An overhead trolley has two side channels of 6 mm plate. This part joins them and carries a slewing arm that hangs below. Datum: the slew axis, at the part's underside; y runs across the track.

- Side channels: lower flanges support the part at z = 0, from y = 259 mm outwards; webs' inner faces at y = ±308 mm; upper flanges' undersides at z = 98 mm. Steel; permanent joints.
- Arm's flange, from below: 240 mm across, four 18 mm holes on a 200 mm circle, at 45°.
- Air elbow, 24 mm across, stands up on the axis.
- Hose bush for a 20 mm hole at x = -40, y = -215 mm.
- Four 6 mm ribs will cross the floor, centred on y = ±46 and ±96 mm.
- Room along the track: 300 mm either way.
- Load: 2.2 kN m of tilting moment in any direction, and 2 kN down.
- Dry hall; 60 a year.

The tilting moment has to reach the channels' webs, since a 6 mm flange alone would bend. I make a trough from 8 mm S355, laser-cut and bent, with a 330 x 560 mm floor and 80 mm uprights.

The floor laps each lower flange by 21 mm. The uprights run on past it as ears, to y = ±308 mm, and are welded to the webs there. Relief corners part ears and floor, so the bends end cleanly.

Across the track the webs react with 2.2 kN m / 0.616 m = 3.6 kN. At the bolts, 237 mm further in, that is 0.85 kN m. The two uprights alone, at 17,070 mm³, see 50 MPa.

Along the track, one upright is pushed down and the other up. Their middles are 322 mm apart, so each takes 2.2 kN m / 0.322 m = 6.8 kN, half of it to each web. At the bolts that is 3.4 kN x 0.237 m = 0.81 kN m on a single upright of 8,530 mm³, or 95 MPa. The 2 kN down adds 14 MPa. The worst direction lies between the two, with √(50² + 95²) + 14 = 121 MPa, about a third of S355's yield strength.

The floor between ribs and channels therefore has little to do. Two slots of 230 x 80 mm take out 2.1 kg and stay 15 mm clear of the ribs. A 60 mm hole leaves 18 mm round the air elbow.

The model, in FreeCAD:

```python
"""Bridge. Its floor laps the sides' lower flanges and its four ears meet their webs, joined by 5 mm MAG fillets."""

import math
import FreeCAD as App
import Part
from FreeCAD import Vector

SIDE_Y = 314
SIDE_T = 6
BRIDGE_W, BRIDGE_L, BRIDGE_H, BRIDGE_T, BRIDGE_R = 330, 560, 80, 8, 15
BRIDGE_HOLE, BRIDGE_HOSE = 60, (-40, -215)
BRIDGE_SLOT, BRIDGE_SLOT_Y = (230, 80), 154  # a lightening slot outside each pair of ribs
FLANGE_PCD = 200
FLANGE_HOLE = 18
GROMMET_HOLE = 20


def sin(degrees):
    return math.sin(math.radians(degrees))


def cos(degrees):
    return math.cos(math.radians(degrees))


def circle_of(r, count, start=45):
    return [(r * cos(start + 360 * k / count), r * sin(start + 360 * k / count)) for k in range(count)]


def line(a, b):
    return Part.LineSegment(a, b).toShape()


def arc(a, b, c):
    return Part.Arc(a, b, c).toShape()


def outline(y, *corners):
    """A polygon face in the XZ plane at y; a corner (x, z, r) is rounded."""
    points = [Vector(c[0], y, c[1]) for c in corners]
    edges, spans = [], []
    for i, corner in enumerate(corners):
        p = points[i]
        if len(corner) == 2:
            spans.append((p, p))
            continue
        r = corner[2]
        a = (points[i - 1] - p).normalize()
        b = (points[(i + 1) % len(points)] - p).normalize()
        half = a.getAngle(b) / 2
        start, end = p + a * (r / math.tan(half)), p + b * (r / math.tan(half))
        middle = p + (a + b).normalize() * (r / math.sin(half) - r)
        edges.append((i, arc(start, middle, end)))
        spans.append((start, end))
    rounded = dict(edges)
    path = []
    for i in range(len(spans)):
        if i in rounded:
            path.append(rounded[i])
        path.append(line(spans[i][1], spans[(i + 1) % len(spans)][0]))
    return Part.Face(Part.Wire(path))


def holes(d, *spots):
    return [Part.makeCylinder(d / 2, BRIDGE_T + 2, Vector(x, y, -1)) for x, y in spots]


def slot(length, width, y):
    r = width / 2
    x = length / 2 - r
    a, b = Vector(-x, y - r, -1), Vector(x, y - r, -1)
    c, d = Vector(x, y + r, -1), Vector(-x, y + r, -1)
    wire = Part.Wire([
        line(a, b),
        arc(b, Vector(x + r, y, -1), c),
        line(c, d),
        arc(d, Vector(-x - r, y, -1), a),
    ])
    return Part.Face(wire).extrude(Vector(0, 0, BRIDGE_T + 2))


def fold(turn, out, t, r, ends, *edge):
    """A flange bent up from the base, its outer face out from the origin toward +y turned by turn. ends: of the bend; edge: its free corners (along, height)."""
    x = ends[0]
    cy, cz = out - t - r, t + r

    def on_bend(radius, angle):
        return Vector(x, cy + radius * cos(angle), cz + radius * sin(angle))

    bend = Part.Face(Part.Wire([
        arc(on_bend(t + r, -90), on_bend(t + r, -45), on_bend(t + r, 0)),
        line(on_bend(t + r, 0), on_bend(r, 0)),
        arc(on_bend(r, 0), on_bend(r, -45), on_bend(r, -90)),
        line(on_bend(r, -90), on_bend(t + r, -90)),
    ])).extrude(Vector(ends[1] - ends[0], 0, 0))
    flange = outline(out, (ends[0], t + r), *edge, (ends[1], t + r)).extrude(Vector(0, -t, 0))
    return bend.fuse(flange).rotated(Vector(0, 0, 0), Vector(0, 0, 1), turn)


t, r, y, web = BRIDGE_T, BRIDGE_R, BRIDGE_L / 2, SIDE_Y - SIDE_T
root = t + r + t / 2 + 1
width = BRIDGE_W - 2 * (t + r)
bridge = Part.makeBox(width, BRIDGE_L, t, Vector(-width / 2, -y, 0))
bridge = bridge.cut(
    holes(BRIDGE_HOLE, (0, 0))
    + holes(GROMMET_HOLE, BRIDGE_HOSE)
    + holes(FLANGE_HOLE, *circle_of(FLANGE_PCD / 2, 4))
    + [slot(*BRIDGE_SLOT, slot_y) for slot_y in (-BRIDGE_SLOT_Y, BRIDGE_SLOT_Y)]
)
for turn in (90, 270):
    bridge = bridge.fuse(
        fold(turn, BRIDGE_W / 2, t, r, (-y, y), (-y, root, t / 2), (-web, root), (-web, BRIDGE_H), (web, BRIDGE_H), (web, root), (y, root, t / 2))
    )

result = bridge.removeSplitter()
Part.show(result)
```
